On the rear end of a hollow shaft in a robot's forearm, this wheel receives the torque that rolls the wrist, about 120 N m at 1,020 rpm and twice that in an emergency stop. Taking the shaft's rear end as datum, the shaft is ground to 120.02 mm and has a key, 10 x 8 x 32 mm, centred at 35 mm; a pinion of 35 teeth, module 3, stands 198 mm to the side with its teeth from 0 to 35 mm, and a ball bearing of 120 x 165 mm begins at 70 mm. When the forearm points down, shafts and gears rest on that bearing through the wheel with about 1.5 kN; the greased chamber is 308 mm across, a second wheel turns 8 mm behind the datum, and 30 are needed a year.

The centre distance leaves 2 x 198/3 - 35 = 97 teeth. They are 297 mm over the tips and clear the chamber by 5.5 mm.

The wheel also has to carry weight along the shaft. Its hub therefore runs on past the teeth to 70 mm, where it meets the bearing. At 138 mm across it lies on the inner ring and stays clear of the outer one.

The bore is 119.94 mm, 0.08 less than the shaft, so the wheel is shrunk on and cannot fret when the torque reverses. The key backs this up: 240 N m at a 60 mm radius is 4 kN, about 60 MPa on its side. The hub's wall is 9 mm, and 5.7 over the keyway.

16MnCr5 is turned, hobbed and case-hardened, and the bore is ground last, because hardening moves it by more than the shrink fit allows.

CAD program (CadQuery, mm):

```python
"""J4 wheel."""

import math
import cadquery as cq


def polar(r, angle):
    return r * math.cos(math.radians(angle)), r * math.sin(math.radians(angle))


HUB_GRIP = 0.06  # how far a shrunk hub's bore lies under the shaft's nominal diameter
BACKLASH = 0.05  # of the module, on each gear
KEY = (10, 8, 32)
KEY_HUB = 3.3
WRIST_WHEEL_TEETH = 97
WRIST_MODULE = 3
FACE = 35
HUB = 138
LENGTH = 70
BORE = 120 - HUB_GRIP
EDGE = 0.5  # chamfer of every outside corner


def tooth_gap(module, teeth, thin, addendum=1.05, dedendum=1.25):
    """The gap between two involute teeth of 20 degrees, on +x, with the root that a hob's rounded nose leaves; thin is taken off each tooth."""
    pitch, nose, pressure, step = module * teeth / 2, 0.2 * module, math.radians(20), 360 / teeth
    tip, deep, thick = pitch + addendum * module, dedendum * module - nose, math.pi * module / 2 - thin
    land = (math.pi * module - thick) / 2 - deep * math.tan(pressure) - nose / math.cos(pressure)

    def root(t):
        out, rolled = pitch - deep - nose * math.cos(t), deep * math.tan(t)
        side = rolled + nose * math.sin(t)
        return math.hypot(out, side), math.degrees(math.atan2(side, out) - (rolled - land) / pitch)

    def flank(r):
        involute = [math.tan(a) - a for a in (pressure, math.acos(min(1, pitch * math.cos(pressure) / r)))]
        return r, step / 2 - math.degrees(thick / (2 * pitch) + involute[0] - involute[1])

    low = [root(math.radians(t)) for t in (0, 25, 45, 60, 70)]
    high = [low[-1], *(flank(low[-1][0] + (tip - low[-1][0]) * k / 5) for k in range(1, 6))]
    return (
        cq.Workplane("XY")
        .spline([polar(r, -angle) for r, angle in reversed(high)])
        .spline([polar(r, -angle) for r, angle in reversed(low)])
        .threePointArc((low[0][0], 0), polar(*low[0]))
        .spline([polar(r, angle) for r, angle in low])
        .spline([polar(r, angle) for r, angle in high])
        .close()
    )


tip_radius = WRIST_MODULE * (WRIST_WHEEL_TEETH + 2) / 2

# half section of (radius, z)
blank = (
    cq.Workplane("XZ")
    .polyline([
        (BORE / 2 + EDGE, 0),
        (tip_radius - EDGE, 0),
        (tip_radius, EDGE),
        (tip_radius, FACE - EDGE),
        (tip_radius - EDGE, FACE),
        (HUB / 2, FACE),
        (HUB / 2, LENGTH - EDGE),
        (HUB / 2 - EDGE, LENGTH),
        (BORE / 2 + EDGE, LENGTH),
        (BORE / 2, LENGTH - EDGE),
        (BORE / 2, EDGE),
    ])
    .close()
    .revolve(360, (0, 0, 0), (0, 1, 0))
)

gap = tooth_gap(WRIST_MODULE, WRIST_WHEEL_TEETH, BACKLASH * WRIST_MODULE).extrude(FACE).solids().val()
gaps = (
    cq.Workplane("XY")
    .polarArray(0, 180 / WRIST_WHEEL_TEETH, 360, WRIST_WHEEL_TEETH)
    .eachpoint(lambda loc: gap.moved(loc))
)

# The keyway of the hub, on +x.
keyway = cq.Workplane("XY").box(BORE / 2 + KEY_HUB, KEY[0], LENGTH, centered=(False, True, False))

result = blank.cut(gaps).cut(keyway)
```
